Two equal side plates, one on each side of a 5 mm thick ratchet, form the pawl that stops a circuit breaker's cam shaft from running back while its closing spring is being charged; 6,000 plates are needed a year. With the pivot as datum, y to the rear and z up, each plate is pressed on a 13 mm hub seat 3.5 mm long, and holds a hardened 4 mm dowel that meets the teeth at (19.8, 28.1), a 4 mm spring anchor at (−10.5, −3) and a tie with 4 mm ends at (4, 22). The teeth pull the dowel away from the pivot with about 0.7 kN, half on each plate (an estimated 11 N·m at 16 mm radius), in a greased indoor mechanism.

The dowel does the latching and takes the wear, so the plates only have to carry it. Mild steel 3 mm thick is enough, laser cut, with its holes reamed, and zinc plated. A plate on each side of the ratchet holds the dowel at both ends, so it isn't bent as a cantilever would be.

The outline wraps the four holes: radius 10 round the pivot, 4.8 round the dowel, 6 round the tie and 4.5 round the spring anchor. At the dowel 2.8 mm of steel remain on each side of the hole. Half the pull there gives 350 N / (2 × 2.8 × 3 mm²) = 21 MPa.

The dowel's hole is reamed to 4 N7 (3.984 to 3.996 mm) for a light press fit, and drawn as 3.98 mm. The anchor's and the tie's holes are 4 mm, since those pieces bring their own oversize. The plate is flat and the same on both faces, so one part serves left and right.

The model, in CadQuery:

```python
"""Holding pawl."""

import math
import cadquery as cq

LIGHT_PRESS = 0.02  # off the dowel's N7 hole


def polar(r, angle, centre=(0, 0)):
    return centre[0] + r * math.cos(math.radians(angle)), centre[1] + r * math.sin(math.radians(angle))


def heading(a, b):
    return math.degrees(math.atan2(b[1] - a[1], b[0] - a[0]))


PLATE = 3  # thickness
CAM = (6, 96)
LEVER = (-28, 82)
HOLD_TOOTH, HOLD_SPRING_PIN, HOLD_SPACER = polar(20, 135.2, CAM), (-38.5, 79), (-24, 104)


def belt(*nodes):
    """The outline that runs anticlockwise round (centre, radius) nodes."""
    normals = [heading(a, b) - math.degrees(math.acos((ra - rb) / math.dist(a, b))) for (a, ra), (b, rb) in zip(nodes, nodes[1:] + nodes[:1])]
    outline = cq.Workplane("XY")
    for k, (centre, r) in enumerate(nodes):
        sweep = (normals[k] - normals[k - 1]) % 360
        start, middle, end = [polar(r, normals[k - 1] + sweep * f, centre) for f in (0, 0.5, 1)]
        outline = outline.lineTo(*start) if k else outline.moveTo(*start)
        outline = outline.threePointArc(middle, end)
    return outline.close()


# Sketch in the breaker's (y, z), with the piece's origin on its pivot.
pawl = (
    belt((HOLD_SPRING_PIN, 4.5), (LEVER, 10), (HOLD_TOOTH, 4.8), (HOLD_SPACER, 6))
    .pushPoints([LEVER]).circle(13 / 2)
    .pushPoints([HOLD_TOOTH]).circle((4 - LIGHT_PRESS) / 2)
    .pushPoints([HOLD_SPRING_PIN, HOLD_SPACER]).circle(4 / 2)
    .extrude(PLATE)
    .translate((-LEVER[0], -LEVER[1], 0))
)

result = pawl
```
